- A small see-through door that closes one window of an incubator's inner door. Three to a cabinet, 3,000 a year.
- Datum: the window's centre. The opening is 436 x 165 mm with 16 mm corners. The seal's lip touches the pane up to 7.4 mm outside it.
- The next panes are centred 195 mm above and below and must not touch.
- Hinge at the left: two clamp sleeves at x = -205, 50 mm apart, in soft collars of 9 mm outside diameter.
- Latch at the right: a knob turns at x = 206 in a bush whose sleeve is 8.8 mm across.
- The pane hangs from the hinge alone when open.
- 37 °C and humid inside; 180 °C when sterilising. Wiped with ethanol, knocked by shelves and hands.

Toughened soda-lime glass stands 180 °C and knocks, and costs less than borosilicate. An outside glassworks cuts, edges and drills it before toughening, since it cannot be worked afterwards.

At 464 x 190 mm the pane reaches at least 5 mm past the seal's lip and leaves 5 mm to the next pane. Corners of 24 mm follow the seal round.

It is 5 mm thick and weighs 0.464 x 0.19 x 0.005 x 2,500 = 1.1 kg. Open, it hangs from two holes 50 mm apart with its centre 205 mm away, so each hole takes 10.8 x 205/50 = 44 N sideways, through the soft collars.

All three holes are 9 mm, so one drill serves. Their rims lie over 21 mm from the nearest edge, more than four thicknesses, which keeps them clear of the stressed edge.

The model, in CadQuery:

```python
"""Glass pane."""

import cadquery as cq

PANE_W = 464
PANE_H = 190
PANE_T = 5
PANE_R = 24
FORK_HOLES = 50
PANE_AXIS, PANE_REACH = -242, 37
PANE_KNOB = 206
BUSH_HOLE = 9
PANE_HOLES = [(PANE_KNOB, 0)] + [(PANE_AXIS + PANE_REACH, k * FORK_HOLES / 2) for k in (-1, 1)]


def slab(w, l, r, t):
    return (
        cq.Workplane("XY")
        .box(w, l, t, centered=(True, True, False))
        .edges("|Z")
        .fillet(r)
    )


result = (
    slab(PANE_W, PANE_H, PANE_R, PANE_T)
    .faces(">Z")
    .workplane(origin=(0, 0, PANE_T))
    .pushPoints(PANE_HOLES)
    .hole(BUSH_HOLE)
)
```
